- The hold-to-run lever under a scrubber's handle. Fingers lift it to run the brush; released, it must drop by itself.
- Datum: its pivot axis, on two 6 mm pins in the handle's side faces, 199 mm apart. Places are given along the handle, which rises toward the front by 47°, and square to it.
- The handle above is a loop, 366 mm wide and 239 long, arched to a 480 mm radius. Its front edge is 204 mm ahead of the pivot. Its underside is 31 mm above the pivot at the arch's crown, 87 mm ahead, and 20 mm at the switch.
- Switch: 187 mm ahead on the centreline. Its plunger's tip is 18.5 mm above the pivot and needs 1 to 2 mm of stroke.
- Return spring: 8 mm in diameter, 187 ahead and 30 to the left, with its upper seat 42 mm above the pivot. It needs a seat below, at about 12 mm.
- At rest it may stand on the column's top, 148 ahead and 55 below.
- Finger travel 12 mm at most; users squeeze hard. Wet gloves.
- 4,000 a year.

Fingers may grip the loop's front or either side, so the bail follows its outline there and its 480 mm arch. A flat strip of that length would twist. An 18 mm deep trough with 3 mm walls is stiff in bending, and its rim keeps fingers out of the gap. PA6-GF30 keeps it from flexing before the switch closes if it is lifted at the middle of the front or at both sides, and one moulding includes every contact.

Lifted at one side only, it twists, and the switch on the centreline stays open. The section is open, a floor and one wall, and its torsion constant is only 48 x 3³ / 3 = 430 mm⁴: the return spring's 4 N twist the front by 5° or more, twice the bail's whole turn. So the handle's designer is asked for two more such switches in parallel with the first, one in each side of the loop, 87 mm ahead of the pivot and 164 to the side, with the plunger's tip 29 mm above the pivot. The bail has a pad under each. It rises by 3.8 mm there, and these pads rest 2.3 mm below their plungers, which leaves 1.5 mm of stroke. Without these two switches, a lift at one side doesn't run the brush.

It turns by 2.5 degrees: 204 x sin 2.5° = 8.9 mm at the front edge, and 8.2 mm at the switch. The switch's pad rests 6.7 mm below the plunger, which leaves 1.5 mm of stroke. A hard squeeze ends on the handle, not on a switch.

The front rim swings 1 mm astern as it rises, so the trough's wall stands 2 mm outside the loop, and 0.9 mm are left at 2.5°. With a gap of 1 mm, the rim would graze the loop's front face at about 2.4°, and that face lies only 8° off the rim's way. Such a wedge jams from a friction of 0.14, and dry plastics have 0.2 to 0.3: the bail could stay up when it is released, and the brush would run on. Forced further, it would crush the switch.

Four stop pads on the floor end the turn instead. They are 10 mm across, hollow to keep the floor from sinking under them, and their tops are parallel to the floor. Two are 4 mm high, 187 mm ahead and 50 to each side. Two are 7.2 mm high, 107 mm ahead and 163 to each side: lifted at one side, the bail twists past the front pads, and only these keep a hard squeeze off that side's switch. All four meet the handle's underside at 2.5°.

Two tabs, 4 mm thick, hang beside the handle's faces. Their 6.2 mm pin holes are drilled in a jig. A sloping frame, open in the middle, reaches down to the column's top and sets the rest position. A short post carries the spring.

CAD program (CadQuery, mm):

```python
"""Bail. The dead-man's bail: a trough under the loop, with a frame that rests on the column.

Drawn in the handle's frame: x to the left, y astern along the handle, z square to it. The pivot axis lies at y = 87, z = -36.
"""

import math
import cadquery as cq

SIDES = (1, -1)
LOOP = [(104, -117, 110), (175, -70, 70), (185, 48, 80), (130, 122, 70)]
ARCH_R = 480
ARCH_RISE = 8
COLUMN_TOP = -91
BAIL_PIVOT = (87, -36)
BAIL_FLOOR = -25
SWITCH_AT = (0, -100)
BAIL_SPRING = (30, -100)
BAIL_PADS = -24.2
SIDE_SWITCHES = [(s * 164, 0) for s in SIDES]
SIDE_PADS = -9.3  # 2.3 below the plungers of the side switches
BAIL_STOPS = [(s * x, y, high) for x, y, high in ((50, -100, 4), (163, -20, 7.2)) for s in SIDES]  # they meet the handle's underside at 2.5 degrees


def facing(ring):
    """The normal of a closed polygon, by the right-hand rule."""
    return sum((a.cross(b) for a, b in zip(ring, ring[1:] + ring[:1])), cq.Vector()).normalized()


def inset(ring, by):
    """A flat polygon with all its sides moved inward."""
    ring = [cq.Vector(*p) for p in ring]
    up = facing(ring)
    sides = [up.cross((b - a).normalized()) for a, b in zip(ring[-1:] + ring, ring + ring[:1])]
    return [p + (a + b) * (by / (1 + a.dot(b))) for p, a, b in zip(ring, sides, sides[1:])]


def both(left):
    """A closed line from its left half, front to rear."""
    return [*left, *((-x, *rest) for x, *rest in reversed(left))]


def outline(points, r=0, shrink=0, z=0):
    """A polygon with rounded corners, moved inward by shrink; a third number at a point is its own radius."""
    corners = [p + cq.Vector(0, 0, z) for p in inset([p[:2] for p in points], shrink)]
    up, arcs = facing(corners), []
    for k, p in enumerate(corners):
        a = (corners[k - 1] - p).normalized()
        b = (corners[(k + 1) % len(corners)] - p).normalized()
        radius, half = points[k][2] if len(points[k]) > 2 else r, math.acos(a.dot(b)) / 2
        if not radius:
            arcs.append((p,))
            continue
        radius = max(radius - math.copysign(1, b.cross(a).dot(up)) * shrink, 0.5)
        reach = radius / math.tan(half)
        middle = p + (a + b).normalized() * (radius / math.sin(half) - radius)
        arcs.append((p + a * reach, middle, p + b * reach))
    edges = []
    for arc, following in zip(arcs, arcs[1:] + arcs[:1]):
        if len(arc) > 1:
            edges.append(cq.Edge.makeThreePointArc(*arc))
        if (arc[-1] - following[0]).Length > 1e-5:
            edges.append(cq.Edge.makeLine(arc[-1], following[0]))
    return cq.Wire.assembleEdges(edges)


def prism(points, z0, z1, r=0, draft=0, shrink=0, at="XY"):
    """An outline drawn from z0 to z1, narrowing on its way by the draft angle."""
    start = outline(points, r, shrink, z0)
    if draft:
        end = outline(points, r, shrink + abs(z1 - z0) * math.tan(math.radians(draft)), z1)
        solid = cq.Solid.makeLoft([start, end], True)
    else:
        solid = cq.Solid.extrudeLinear(start, [], cq.Vector(0, 0, z1 - z0))
    return cq.Workplane(obj=solid.moved(cq.Plane.named(at).location))


def block(x0, x1, y0, y1, z0, z1, r=0, draft=0):
    x0, x1 = sorted((x0, x1))
    return prism([(x0, y0), (x1, y0), (x1, y1), (x0, y1)], z0, z1, r, draft)


def rod(d, z0, z1, x, y, draft):
    """A round pin from z0 to z1, narrowing on its way by the draft angle."""
    end = d / 2 - abs(z1 - z0) * math.tan(math.radians(draft))
    along = cq.Vector(0, 0, math.copysign(1, z1 - z0))
    return cq.Workplane(obj=cq.Solid.makeCone(d / 2, end, abs(z1 - z0), cq.Vector(x, y, z0), along))


def arch_z(y, z=0):
    return math.sqrt((ARCH_R + z) ** 2 - y * y) - ARCH_R + ARCH_RISE


def arched(z0, z1):
    """The layer of the handle's arch between two heights over its 480 mm arc."""
    return (
        cq.Workplane("YZ", origin=(-260, 0, ARCH_RISE - ARCH_R))
        .circle(ARCH_R + z1)
        .circle(ARCH_R + z0)
        .extrude(520)
    )


def arch_edges(body, z):
    return body.edges().filter(
        lambda e: all(abs(p.z - arch_z(p.y, z)) < 0.01 for p in e.positions([0, 0.5, 1]))
    )


BAIL_INNER = [(107, -86, 8), (149, -54, 40), (157, 38, 44), (126, 78, 10), (101.5, 78, 0), (101.5, 140, 0)]
BAIL_BLADE = [(-89.5, -22), (-85.3, -22), (-58.6, COLUMN_TOP + 0.05), (-62.6, COLUMN_TOP + 0.05)]

floor, rim = BAIL_FLOOR - 3, -10


def dish(wall):
    """The trough's outside, or its hollow at a wall's thickness within."""
    # The rim swings 1 astern as it rises, and still clears the loop's front by 0.9
    body = prism(both(LOOP), 20, -60, draft=1, shrink=wall - 5.5).intersect(arched(floor + wall, rim + wall))
    return arch_edges(body, floor + wall).fillet(10 - wall)


bail = (
    dish(0)
    .cut(dish(3))
    .cut(prism(both(BAIL_INNER), -50, 20, draft=0.8))
    .cut(block(-220, 220, 99, 160, 20, -70, draft=0.6))
    .cut(block(-32, 32, -140, -109, -24, 20, draft=-20))
)

for s in SIDES:
    lug = block(s * 101.5, s * 105.5, BAIL_PIVOT[0] - 8.5, BAIL_PIVOT[0] + 10, BAIL_FLOOR, BAIL_PIVOT[1] - 8, 1, 0.6)
    bail = bail.union(lug.intersect(arched(-200, BAIL_FLOOR - 1)))

frame = prism(both([(103, -20, 0), (91, -84, 10), (60, COLUMN_TOP, 60)]), 40, 120, at="XZ")
blade = (
    cq.Workplane("YZ", origin=(-130, 0, 0))
    .polyline(BAIL_BLADE)
    .close()
    .extrude(260)
    .intersect(arched(-200, BAIL_FLOOR))
    .intersect(frame)
)
window = prism(both([(80, -10, 0), (70, -68, 8)]), 40, 99, at="XZ").intersect(
    block(-100, 100, -90, -30, -80, 0, draft=-1)
)
bail = (
    bail.union(blade)
    .union(rod(4, BAIL_PADS - 5, BAIL_PADS, *SWITCH_AT, 2))
    .union(rod(8.6, BAIL_PADS - 5, BAIL_PADS, *BAIL_SPRING, 2))
    .cut(window)
    .cut(rod(5, BAIL_PADS + 1, BAIL_PADS - 4, *BAIL_SPRING, 2))
)

for at in SIDE_SWITCHES:
    bail = bail.union(rod(6, SIDE_PADS - 9, SIDE_PADS, *at, 1))

for x, y, high in BAIL_STOPS:
    stop = rod(10, -32, 0, x, y, 1).cut(rod(4, -33, 1, x, y, -1))
    bail = bail.union(stop.intersect(arched(BAIL_FLOOR - 1, BAIL_FLOOR + high)))

for s in SIDES:
    bail = bail.cut(cq.Workplane("YZ", origin=(s * 110, *BAIL_PIVOT)).circle(6.2 / 2).extrude(-s * 10))

result = bail
```
